The last gear of a toy's tail drive turns freely on the tail's shaft and passes its torque to a sprung acetal ring that slips when a child twists the tail; it has 40 teeth of module 0.5 and meets a 10-tooth acetal pinion, cut 0.3 module over standard, at an axis distance of 12.55 mm. Along the shaft, from the face of the 10 mm thrust washer, the pinion spans -0.5 to 6.5 mm, the shaft is 5 mm across up to a shoulder at 6.2, and the ring's face lies at 7.0 with eight radial teeth standing 0.9 mm toward the gear, flanks at 45°, between radii of 6 and 7.7 mm. The spring presses with 21 to 26 N, slip comes at 0.25 to 0.38 N m, and we need 100,000 a year.

This piece is a gear on its rim and half a clutch on its face. The rim is 6 mm wide for the pinion's 0.38 / 0.010 = 38 N. Its teeth are shifted in by 0.3 module to suit the pinion.

On the clutch side, a raised ring from 12 to 16 mm in diameter stands 1 mm up to the mating face, with eight notches that fit the ring's teeth with 0.02 mm of play at their tips and 0.04 mm on each side. Inside it the hub stops at 6 mm, 0.2 mm short of the shaft's shoulder, so the spring's force goes through the teeth and the washer and never clamps the gear on the shaft.

Solid PA6 of this thickness would sink and pull the teeth out of round. An annular pocket 3.8 mm deep from the washer side leaves a 2.2 mm web, a rim about 1.7 mm thick under the teeth and a 9 mm hub for the washer to bear on. The bore is 5.15 mm at its narrowest. PA6 also gives the acetal pinion and ring an unlike partner.

The model, in CadQuery:

```python
"""Clutch gear. z runs along the shaft toward the ring, and the washer's face lies at z = 14.3."""

import math
import cadquery as cq

DRAFT = 0.6
MODULE = 0.5
PRESSURE = 20
SHIFT = 0.3
BACKLASH = 0.05
TAIL_TRAIN = [(8, 32), (10, 36), (10, 36), (10, 40)]  # 207:1
SEAT_D = 5
GEAR_X = 14.3
CLUTCH_X = 20.3
RING_X = 21.3
CLUTCH_TEETH = 8
CLUTCH_D = (12, 16)
DOG_H = 0.9


def polar(at, reach, angle):
    return (at[0] + reach * math.cos(math.radians(angle)), at[1] + reach * math.sin(math.radians(angle)))


LEAN = math.tan(math.radians(DRAFT))


def post(d, root, tip):
    """A round boss, or the steel of a round well: d across at its tip, and wider toward its root by the draft."""
    height = abs(root - tip)
    way = cq.Vector(0, 0, math.copysign(1, root - tip))
    return cq.Workplane(obj=cq.Solid.makeCone(d / 2, d / 2 + height * LEAN, height, cq.Vector(0, 0, tip), way))


def toothed(teeth, shift, start, end):
    """An involute gear with a gap on +x. A shifted pinion has its tips shortened, and its wheel has them lengthened."""
    pitch, pressure = MODULE * teeth / 2, math.radians(PRESSURE)
    base, tip, root = pitch * math.cos(pressure), pitch + MODULE * (1 + shift) - 0.1 * (shift > 0) + 0.05 * (shift < 0), pitch - MODULE * (1.25 - shift)
    involute = lambda r: math.tan(math.acos(base / r)) - math.acos(base / r)
    half = lambda r: math.degrees((MODULE * (math.pi / 2 + 2 * shift * math.tan(pressure)) - BACKLASH) / (2 * pitch) + involute(pitch) - involute(max(r, base)))
    foot = max(root, base)
    outline = cq.Workplane("XY", origin=(0, 0, start))
    for k in range(teeth):
        middle = 360 * (k + 0.5) / teeth
        flank = lambda r, way, at=middle: polar((0, 0), r, at + way * half(r))
        outline = outline.lineTo(*flank(root, -1)) if k else outline.moveTo(*flank(root, -1))
        if root < base:
            outline = outline.lineTo(*flank(foot, -1))
        outline = (
            outline.threePointArc(flank((foot + tip) / 2, -1), flank(tip, -1))
            .lineTo(*flank(tip, 1))
            .threePointArc(flank((foot + tip) / 2, 1), flank(foot, 1))
        )
        if root < base:
            outline = outline.lineTo(*flank(root, 1))
    return outline.close().extrude(end - start)


def clutch_teeth(count, ring_d, face, play=0.0):
    """Radial ridges with flanks of 45 degrees, which stand down from that face."""
    inner, outer = ring_d
    ridge = (
        cq.Workplane("YZ")
        .workplane(offset=inner / 2 - 10 * play)
        .polyline([
            (-0.5 - play, face - DOG_H - play),
            (0.5 + play, face - DOG_H - play),
            (0.5 + DOG_H + 2 * play, face),
            (-0.5 - DOG_H - 2 * play, face),
        ])
        .close()
        .extrude((outer - inner) / 2 - 0.3 + 30 * play)
    )
    return [ridge.rotate((0, 0, 0), (0, 0, 1), 360 * k / count) for k in range(count)]


ring = (
    cq.Workplane("XY", origin=(0, 0, CLUTCH_X))
    .circle(CLUTCH_D[1] / 2)
    .circle(CLUTCH_D[0] / 2)
    .extrude(RING_X - CLUTCH_X)
)
gear = toothed(TAIL_TRAIN[3][1], -SHIFT, GEAR_X, CLUTCH_X).union(ring)
for ridge in clutch_teeth(CLUTCH_TEETH, CLUTCH_D, RING_X, 0.02):
    gear = gear.cut(ridge)
gear = gear.cut(post(15, GEAR_X - 1, CLUTCH_X - 2.2).cut(post(9, CLUTCH_X, GEAR_X - 2)))
for mouth in (GEAR_X - 1, RING_X):
    gear = gear.cut(post(SEAT_D + 0.15, mouth, (GEAR_X + CLUTCH_X) / 2))

result = gear
```
